Design the moving rail of a seat slide. Datum: the line where the rollers touch it from below; x forward from the rear frame fixing.

The seat frame bolts on top with M8 at x 0 and 299. Rollers 16 mm long and 21 across run underneath on a fixed channel, whose inner walls are at y ±17.2. The channel's lips end at y ±12, with undersides 10 mm below datum. Balls of 6 mm, centred at y ±14.2 and 13 mm below datum, must hold your rail down.

Three locking teeth, 7.4 mm wide, 3 thick and 13 apart, swing in from +y, about an axis along x at y 27.8 and 23.8 mm below datum. They reach y 7.6, between 7.7 and 10.7 mm below datum, centred on x 109.5 with the seat forward. The seat goes back 130 mm from there in 13 mm steps.

Worst load: 2,000 N fore and aft through the teeth, with up to 114 N·m of pitch at the front fixing. We need 24,000 a year.

A hat section suits a rail that is rolled on from below and held down at its edges. It is 2 mm S420MC strip from a progressive die, 336 mm long.

The walls stand at y ±11.2, inside the lips. The flanges turn out 75° to y ±15.5, 3.5 mm under the lips, and their 3.05 mm bends cradle the balls. The pitch bends the rail most: 114 N·m on about 470 mm³ is 243 MPa, and more at the holes' corners, which are estimated to yield first.

Sixteen holes, 7.6 × 7.2 mm and 13 mm apart, run along the +y wall. They lie only about one thickness from the bends above and below, so they are best pierced after bending, which could distort them. The webs between them are 5.4 mm.

Two round holes in the top grip the knurled necks of M8 studs, whose heads stay inside. There are two dimples in the top, and the front end of the other wall is trimmed.

The part in CadQuery (millimetres):

```python
"""Upper rail. z = 0 lies 25 mm below the datum, where the rollers touch the rail."""

from math import cos, radians, sin
import cadquery as cq

STUD_X = (0, 299)
BASE_T = 2
WINDOWS = ((36, 87), (92, 127), (200, 234))
RAIL_T, RAIL_R = 2, 1.6
STROKE = 130
PITCH = 13
ROLLER_D = 21
BALL_D = 6
RACE_R = 3.05
UPPER_X = (-12, 324)
UPPER_Y = 11.2
BALL_Y, BALL_Z = UPPER_Y + BALL_D / 2, 12
FLANGE_BEND, FLANGE_L, RACE_Z = radians(75), 2.1, BALL_Z + RACE_R - BALL_D / 2  # the upper rail's flange, and the height where its bend begins
FLANGE_Y = UPPER_Y + RACE_R * (1 - cos(FLANGE_BEND)) + FLANGE_L * sin(FLANGE_BEND)
FLANGE_Z = RACE_Z - (RACE_R + RAIL_T) * sin(FLANGE_BEND) - FLANGE_L * cos(FLANGE_BEND)
NOSE = ((308, 0), (308, 12.6), (312, 16.5), (UPPER_X[1], 21), (UPPER_X[1], 0))  # cut from the near wall
RAIL_TOP = BASE_T + 2 * RAIL_T + ROLLER_D
LOWER_Y = BALL_Y + BALL_D / 2 + RAIL_T
DIMPLE_X, DIMPLE_D, DIMPLE_H = (120, 180), 2, 2.5
LOCK_HOLE, LOCK_Z, LOCK_SPARE = (7.6, 7.2), 17.7, 4  # row of holes on the far side
STUD_NECK = (8.4, RAIL_T)
LATCH_X = sum(WINDOWS[1]) / 2
TEETH = 3


def race(r):
    """The end of the flange's bend at radius r about the race's centre."""
    return UPPER_Y + RACE_R - r * cos(FLANGE_BEND), RACE_Z - r * sin(FLANGE_BEND)


corner = RAIL_R + RAIL_T  # outside radius of the top bends
rail = (
    cq.Workplane("YZ", origin=(UPPER_X[0], 0, 0))
    .moveTo(0, RAIL_TOP)
    .lineTo(UPPER_Y - corner, RAIL_TOP)
    .tangentArcPoint((UPPER_Y, RAIL_TOP - corner), relative=False)
    .lineTo(UPPER_Y, RACE_Z)
    .tangentArcPoint(race(RACE_R), relative=False)
    .lineTo(FLANGE_Y, FLANGE_Z + RAIL_T * sin(FLANGE_BEND))
    .lineTo(FLANGE_Y - RAIL_T * cos(FLANGE_BEND), FLANGE_Z)
    .lineTo(*race(RACE_R + RAIL_T))
    .tangentArcPoint((UPPER_Y - RAIL_T, RACE_Z), relative=False)
    .lineTo(UPPER_Y - RAIL_T, RAIL_TOP - corner)
    .tangentArcPoint((UPPER_Y - corner, RAIL_TOP - RAIL_T), relative=False)
    .lineTo(0, RAIL_TOP - RAIL_T)
    .close()
    .extrude(UPPER_X[1] - UPPER_X[0])
    .mirror("XZ", union=True)
)

lock_holes = (
    cq.Workplane("XZ", origin=(0, UPPER_Y, 0))
    .pushPoints([(LATCH_X + n * PITCH, LOCK_Z) for n in range(-LOCK_SPARE, STROKE // PITCH + TEETH - 1)])
    .rect(*LOCK_HOLE)
    .extrude(RAIL_T)
    .edges("|Y")
    .fillet(0.5)
)
nose = cq.Workplane("XZ").polyline(NOSE).close().extrude(LOWER_Y)
rail = rail.cut(lock_holes).cut(nose)

# dimples
cone = cq.Solid.makeCone(DIMPLE_D / 2, DIMPLE_D / 2 + DIMPLE_H, DIMPLE_H)
dimples = cq.Workplane("XY").pushPoints([(x, 0) for x in DIMPLE_X]).eachpoint(lambda loc: cone.moved(loc))
rail = rail.union(dimples.translate((0, 0, RAIL_TOP - RAIL_T - DIMPLE_H)))
rail = rail.cut(dimples.translate((0, 0, RAIL_TOP - DIMPLE_H)))

stud_holes = (
    cq.Workplane("XY")
    .pushPoints([(x, 0) for x in STUD_X])
    .circle(STUD_NECK[0] / 2 - 0.04)
    .extrude(RAIL_TOP + RAIL_T)
)
result = rail.cut(stud_holes)
```
